A spacecraft's drum-shaped body needs one end frame a year, to join its outer sheets to the deck it stands on. From the drum's axis and the deck's upper face, the curved sheets have an inside radius of 592.2 mm and are held by M10 screws 12.7 up, every 10° from 45° to 175° on both sides of the back, while a flat back panel, 760 wide inside with bends of R8, lies at 625 and has six M10 at ±60, ±180 and ±300. From below come 24 M8 screws on a radius of 574, in pairs at 10° and 20° of every 30° counted from the side; upright plates inside reach a radius of 521.5 and spread out above 25.9, through a corner rounded with R7 that begins at 18.9, and at launch an M10 screw carries up to 9.4 kN.

Sheets and deck meet at right angles, so the frame must take screws from two directions. A flat ring routed from 25.4 plate in 6061-T6 does that without welding, and stays under the plates that spread out at 25.9.

- The outside follows the drum at R592.2, with a square tab 759 wide out to the flat panel.
- The bore is R525, which leaves a rim 67 wide. It clears the inner plates by 3.5 low down, and by 1.6 at the ring's top, where their rounded corners reach R523.4.
- The M10 threads lie at mid-thickness, 23 deep. With about 20 engaged, 9.4 kN presses on the ring with 9,400 / (10 × 20) = 47 MPa.
- The M8 threads go right through.

The M10 holes end at R566 and would run into the M8 ones at R574. Round the curve the two patterns lie 5° apart, which is 50 mm, so they miss each other. All holes are finished in a jig.

The part in build123d (millimetres):

```python
"""Lower drum ring.

Drawn in its place in the spacecraft: the deck's upper face lies at z = 4772.7, and the back, with its flat panel, the radiator, toward -Y.
"""

import math
from functools import cache
from build123d import *

THICK_PLATE = 25.4
PLATE = 12.7
SHEET = 4.76
PITCH = {3: 0.5, 4: 0.7, 5: 0.8, 6: 1, 8: 1.25, 10: 1.5, 12: 1.75, 16: 2, 20: 2.5}
DRUM_Z0 = 4760
DRUM_Z1 = 6000
DRUM_R = 597
DECK_R = DRUM_R - SHEET
RADIATOR_X = 380
RADIATOR_Y = -625
RADIATOR_BEND = 8
ADAPTER_BOLT_R = 574
DRUM_RING_R, DRUM_RING_T = 525, THICK_PLATE
Y = Vector(0, 1, 0)
Z = Vector(0, 0, 1)


def sin(degrees):
    return math.sin(math.radians(degrees))


def cos(degrees):
    return math.cos(math.radians(degrees))


def frame(origin, z=Z, x=None):
    return Location(Plane(origin, x_dir=x, z_dir=z))


def circle(radius, count, z=0, start=0):
    return [Rot(0, 0, start + 360 * k / count) * Pos(radius, 0, z) for k in range(count)]


def on(place, spots, then=Location()):
    return [place * spot * then for spot in spots]


def radial(angle, radius, z):
    """A spot on a cylinder round the drum's axis, facing outward; angles run from the back toward +X."""
    return frame((radius * sin(angle), -radius * cos(angle), z), (sin(angle), -cos(angle), 0), (cos(angle), sin(angle), 0))


def outline(corners, plane=Plane.XY):
    """A face through corners (u, v), or (u, v, radius) where one is rounded."""
    runs = []
    for before, corner, after in zip([corners[-1], *corners], corners, [*corners[1:], corners[0]]):
        at = Vector(*corner[:2])
        if len(corner) < 3 or not corner[2]:
            runs.append([at])
            continue
        back, ahead = (Vector(*before[:2]) - at).normalized(), (Vector(*after[:2]) - at).normalized()
        half = math.acos(back.dot(ahead)) / 2
        reach, sag = corner[2] / math.tan(half), corner[2] / math.sin(half) - corner[2]
        runs.append([at + back * reach, at + (back + ahead).normalized() * sag, at + ahead * reach])
    edges = []
    for run, following in zip(runs, [*runs[1:], runs[0]]):
        if len(run) == 3:
            edges.append(Edge.make_three_point_arc(*run))
        if (following[0] - run[-1]).length > 1e-6:
            edges.append(Edge.make_line(run[-1], following[0]))
    return plane * Face(Wire(edges))


def symmetric(half):
    """The corners of an outline whose +u half is given."""
    return [*half, *((-u, *rest) for u, *rest in reversed(half) if u)]


def rod(spot, diameter, start, end):
    return spot * Solid.make_cylinder(diameter / 2, end - start, Plane.XY.offset(start))


def bore(spots, diameter, depth, above=1):
    """Plain holes into the face that each spot stands on."""
    add([rod(spot, diameter, -depth, above) for spot in spots], mode=Mode.SUBTRACT)


def tap(spots, size, depth, above=1):
    """Tapped holes, with the tap drill's run-out under the thread."""
    pitch = PITCH[size]
    add([rod(spot, size, -depth, above) + rod(spot, size - pitch, -depth - 2 * pitch, 0) for spot in spots], mode=Mode.SUBTRACT)


DECK_TOP, DECK_UNDER = DRUM_Z0 + PLATE, DRUM_Z1 - PLATE
SHELL_BOLTS = range(45, 180, 10)
RADIATOR_BOLTS = range(-300, 301, 120)
RING_MIDS = (DECK_TOP + DRUM_RING_T / 2, DECK_UNDER - DRUM_RING_T / 2)  # 2.5 screw diameters from the ends of the drum's sheets
ADAPTER_BOLTS = circle(ADAPTER_BOLT_R, 12, start=10) + circle(ADAPTER_BOLT_R, 12, start=20)


def deck_plan(z, thickness):
    """A disc inside the drum, with a square tab toward the back for the radiator."""
    with BuildPart() as disc:
        with BuildSketch(Plane.XY.offset(z)) as plan:
            Circle(DECK_R)
            add(outline(symmetric([(RADIATOR_X - 0.5, RADIATOR_Y, RADIATOR_BEND + 2), (RADIATOR_X - 0.5, 0)])))
            fillet(plan.vertices().filter_by_position(Axis.Y, RADIATOR_Y + 20, -1), 7)
        extrude(amount=thickness)
    return disc.part


def drum_ring(z, bolts):
    """An end frame of the drum. The shells are screwed to its edge, and the M8 screws reach it through the deck.
    At launch 91 kN m put up to 9.4 kN on a shell's screw, whose hole bears 16 kN and tears out at 26.."""
    with BuildPart() as ring:
        add(deck_plan(z - DRUM_RING_T / 2, DRUM_RING_T))
        bore([top := Pos(0, 0, z + DRUM_RING_T / 2)], 2 * DRUM_RING_R, DRUM_RING_T)
        bore(on(top, bolts), 8, DRUM_RING_T)
        tap([radial(side * angle, DECK_R, z) for angle in SHELL_BOLTS for side in (1, -1)] + [frame((x, RADIATOR_Y, z), -Y) for x in RADIATOR_BOLTS], 10, 23)
    return ring.part


@cache
def make_lower_drum_ring():
    return drum_ring(RING_MIDS[0], ADAPTER_BOLTS)


result = make_lower_drum_ring()
```
